In each arm of a toy quadcopter a small motor turns the rotor through one pair of gears, module 0.3. This part sets the distance between them. Datum: rotor axis on the seam, x outward, z up, mm.

- Rotor: 2 mm shaft in two bushes, 5 across and 2 long. Gear's hub at z −5.2 and propeller adapter at z 11.2 run against them with 0.2 play each.
- Motor: can 7 x 20, axis at x −11.6, lower face at z −4, pinion 4.1 across below it; 1 mN m. It needs air, and must come out by hand.
- Lower shell: sockets of 3.42 at x −11.2, y ±7.3, from z −1 to −4, with a 1.4 screw up through each; rests at z −1, x −6, from 9 outward in y.
- Gear: 20.2 across, top at z −7.
- Cover above: two bosses, 3.1 across, come down to z 0 over the sockets, take the screws' threads and hold this part down; 7.1 hole round the rotor's bearing.
- 400,000 a year.

Small teeth forgive little, so motor and bushes share one piece. The motor's bore and the upper bush's seat are formed from the same mould half; the lower seat opens downward and is formed from the other. PA6 is tough enough for a sleeve that must spring.

The bearing tube is 6.8 mm outside and runs from z −5 to 11, with a 4.91 mm seat at each end for a bush. That puts the bushes' centres 14 mm apart.

The motor's sleeve has a 6.9 mm bore and a 0.9 mm wall. A 1.6 mm slit lets it open by the 0.1 mm that the can needs, and a pinch and a pull free the motor. The slit faces away from the gear, so the can is pushed that way by half the press. The bore is therefore set at 11.55 mm, and the can ends up at 11.6. Two windows let air reach the can.

Two hollow dowels locate the part round its screws, and two wings lie on the rests.

CAD program (CadQuery, mm):

```python
"""Motor holder."""

import math
import cadquery as cq

DRAFT = 0.7
LEAD_IN = 0.3
CLEAR_D = 1.7
POD_SCREWS, DOWEL_D, DOWEL_Z = [(-11.2, 7.3), (-11.2, -7.3)], 3.3, -4  # each screw passes through a hollow dowel of the motor holder
REST_X, REST_Y = -6, 9  # two rests under the holder, outboard of the drive's centre of mass
RIB = 0.9
MODULE = 0.3
PINION_TEETH = 11
GEAR_TEETH = 66
CENTRES = MODULE * (PINION_TEETH + GEAR_TEETH) / 2 + 0.05
MOTOR_D = 7
MOTOR_Z = -4
BUSH_D = 5
BUSH_LENGTH = 2
TUBE_D, TUBE_BOTTOM, TUBE_TOP, TUBE_BORE = 6.8, -5, 11, 4.4
SLEEVE_D, SLEEVE_TOP, MOTOR_SEAT, PINION_PASS_D, HOLDER_PLATE = 8.7, 7, 4.5, 4.6, 1
SLEEVE_SLIT, SLEEVE_WINDOW, WINDOW_SILL = 1.6, 3.4, 1
BUSH_PRESS = 0.09
MOTOR_PRESS = 0.1
MOTOR_SEAT_X = MOTOR_PRESS / 2 - CENTRES  # the slit sleeve opens away from the gear; its stiff side sets the mesh


def lean(height, angle=DRAFT):
    """What a drafted wall gains over its height."""
    return abs(height) * math.tan(math.radians(angle))


def turned(*profile):
    """A round feature from its (radius, z) outline, about the Z axis."""
    return cq.Workplane("XZ").polyline(profile).close().revolve(360, (0, 0, 0), (0, 1, 0))


def boss(d, tip, root):
    """A round post that is d across at its tip and grows toward its root."""
    return turned((0, tip), (d / 2, tip), (d / 2 + lean(root - tip), root), (0, root))


def hole(d, mouth, end, edge=LEAD_IN):
    """A cored hole with a lead-in at its mouth."""
    way = math.copysign(edge, end - mouth)
    return turned((0, mouth), (d / 2 + edge, mouth), (d / 2, mouth + way), (d / 2, end), (0, end))


def pad(x, y, tip, root):
    """A rib or pad between two values of x and y at its tip, which grows toward its root."""
    g = lean(root - tip)
    dx, dy = max(x) - min(x) + 2 * g, max(y) - min(y) + 2 * g
    # the wedge rises along the plane's own y, from root to tip
    plane = cq.Plane((sum(x) / 2, sum(y) / 2, root), (1, 0, 0), (0, math.copysign(1, root - tip), 0))
    return cq.Workplane(plane).wedge(dx, abs(root - tip), dy, g, g, dx - g, dy - g, centered=(True, False, True))


def both(width):
    return -width / 2, width / 2


seat = (BUSH_D - BUSH_PRESS) / 2

holder = cq.Workplane("XY").center(-CENTRES / 2, 0).slot2D(CENTRES + TUBE_D + 1, TUBE_D + 1).extrude(-HOLDER_PLATE)
for x, y in POD_SCREWS:
    holder = holder.union(
        cq.Workplane("XY").center(x, y / 2).slot2D(abs(y) + DOWEL_D + 0.7, DOWEL_D + 0.7, 90).extrude(-HOLDER_PLATE)
    )
# wings that lie on the shell's rests
holder = holder.union(cq.Workplane("XY").center(REST_X, 0).rect(1.6, 2 * REST_Y + 2.4).extrude(-HOLDER_PLATE))

dowel = turned((0, DOWEL_Z), (DOWEL_D / 2 - 0.2, DOWEL_Z), (DOWEL_D / 2, DOWEL_Z + LEAD_IN), (DOWEL_D / 2, -HOLDER_PLATE), (0, -HOLDER_PLATE))
for x, y in POD_SCREWS:
    holder = holder.union(dowel.translate((x, y, 0)))

for x, d, top in ((0, TUBE_D, TUBE_TOP), (-CENTRES, SLEEVE_D, SLEEVE_TOP)):
    tube = turned((0, top), (d / 2 - 0.2, top), (d / 2, top - 0.2), (d / 2 + lean(top), -HOLDER_PLATE / 2), (d / 2, TUBE_BOTTOM), (0, TUBE_BOTTOM))
    holder = holder.union(tube.translate((x, 0, 0)))

holder = (
    holder.union(pad((-CENTRES, 0), both(RIB), SLEEVE_TOP - 0.5, 0))
    .cut(hole(2 * seat, TUBE_BOTTOM, TUBE_BOTTOM + BUSH_LENGTH))
    .cut(hole(2 * seat, TUBE_TOP, TUBE_TOP - BUSH_LENGTH))
    .cut(boss(TUBE_BORE - 0.1, TUBE_BOTTOM, TUBE_TOP))
    # the seat of a 720 can, under a tapered way in
    .cut(hole(MOTOR_D - MOTOR_PRESS, SLEEVE_TOP, MOTOR_Z, 0.4).translate((MOTOR_SEAT_X, 0, 0)))
    .cut(boss(MOTOR_D - MOTOR_PRESS, MOTOR_Z + MOTOR_SEAT, SLEEVE_TOP).translate((MOTOR_SEAT_X, 0, 0)))
    .cut(hole(PINION_PASS_D, MOTOR_Z, TUBE_BOTTOM).translate((-CENTRES, 0, 0)))
    # air to the can
    .cut(pad(both(SLEEVE_WINDOW), both(SLEEVE_D + 1), WINDOW_SILL, SLEEVE_TOP + 1).translate((-CENTRES, 0, 0)))
)
for end in (TUBE_BOTTOM - 1, SLEEVE_TOP + 1):  # the slit sleeve springs: it grips warm or damp, and lets go to a pinch
    holder = holder.cut(pad((-SLEEVE_D, 0), both(SLEEVE_SLIT), -HOLDER_PLATE / 2, end).translate((-CENTRES, 0, 0)))
for x, y in POD_SCREWS:
    holder = holder.cut(boss(CLEAR_D, DOWEL_Z, 0).translate((x, y, 0)))

result = holder
```
